On each flank of a sewer crawler's aluminium upper body, something must take the scraping when it rubs along pipe joints. The same piece clamps that body to the carrier behind it.

It lies in a flat-floored recess, 52.4 mm long and open at the bottom. Measured from the middle between its two fixing points:
- M2.5 threads lie 6 mm to each side, in the carrier, 8.6 mm behind the recess floor. They take 4.4 mm of screw.
- The floor runs from 7.3 mm below to at least 6.5 mm above.
- The flank stands 5.5 mm off the floor, and slopes away above the middle.
- The front tyre turns 16.5 mm off the floor.

Expect rubbing with the crawler's full 60 N in gritty water, and up to 440 N of upward pull across the screws, shared by both flanks, when crews lift the crawler by the body's tail. The yearly need is 120.

Grit would soon wear aluminium, so the rubbing piece is a separate bar that can be replaced. I mill it from stainless 304, 48 mm long, which leaves 2.2 mm at each end of the recess.

- The lower rib does the rubbing. It is 3.7 mm wide and stands 7.5 mm off the floor, 2 mm proud of the flank and 9 mm clear of the tyre. Its long edges are chamfered by 1 mm. At the ends that would not be enough: below such a chamfer, 1 mm of each square end would still stand proud of the flank and could catch on a joint. So both ends of the bar are bevelled at 45° over the full width, to help it slide over a joint. The bevels start 0.5 mm off the floor, below the flank even where it slopes away, and take in the upper rib's ends too. They leave the rubbing face 34 mm long.
- A second rib, 4 mm high, runs along the top edge, where the flank slopes away.
- Between them a 7 mm channel leaves a 3 mm web. Two countersunk M2.5 × 16 screws sit there, below the rubbing face, and reach 4.4 mm into the carrier.
- A 2 mm cross rib with 3.2 mm corners joins both ribs between the screws.

CAD program (CadQuery, mm):

```python
"""Side bar."""

import cadquery as cq

SIDES = -1, 1
CLEAR = {1.6: 1.8, 2: 2.2, 2.5: 2.8, 3: 3.4}
SUNK_HEAD = 2.24  # ISO 10642: head diameter over thread diameter
BAR_L = 48
BAR_SCREWS_DX = 6
BAR_WEB, BAR_RIBS = 3, [(-7.3, -3.6, 7.5), (3.4, 5.6, 4)]  # ribs: from y, to y, height off the recess floor
BAR_DIVIDER, BAR_DIVIDER_R = 2, 3.2
BAR_BEVEL = 0.5  # height off the recess floor at which the ends' bevels start


def make_side_bar():
    """A skid on the flank, which also holds the upper body on the carrier.

    The origin is on the recess floor, midway between the screws; y points up and z out of the flank.
    """
    (y0, y1, high), (y2, y3, low) = BAR_RIBS
    bar = (
        cq.Workplane("YZ")
        .polyline([(y0, 0), (y3, 0), (y3, low), (y1, low), (y1, high), (y0, high)])
        .close()
        .extrude(BAR_L / 2, both=True)
    )

    # a cross rib parts the channel
    channel = (
        cq.Workplane("XY", origin=(0, (y1 + y2) / 2, BAR_WEB))
        .rarray(BAR_DIVIDER + BAR_L, 1, 2, 1)
        .rect(BAR_L, y2 - y1)
        .extrude(low - BAR_WEB)
        .edges("|Z")
        .fillet(BAR_DIVIDER_R)
    )
    bar = bar.cut(channel).faces(">Z").edges().chamfer(1)

    # both ends are bevelled at 45 degrees from below the flank, to slide over a joint
    foot = BAR_L / 2 + BAR_BEVEL
    bevels = (
        cq.Workplane("XZ")
        .polyline([(-foot, 0), (foot, 0), (0, foot)])
        .close()
        .extrude(BAR_L, both=True)
    )
    return (
        bar.intersect(bevels)
        .copyWorkplane(cq.Workplane("XY", origin=(0, 0, BAR_WEB)))
        .pushPoints([(s * BAR_SCREWS_DX, 0) for s in SIDES])
        .cskHole(CLEAR[2.5], SUNK_HEAD * 2.5, 90)
    )


result = make_side_bar()
```
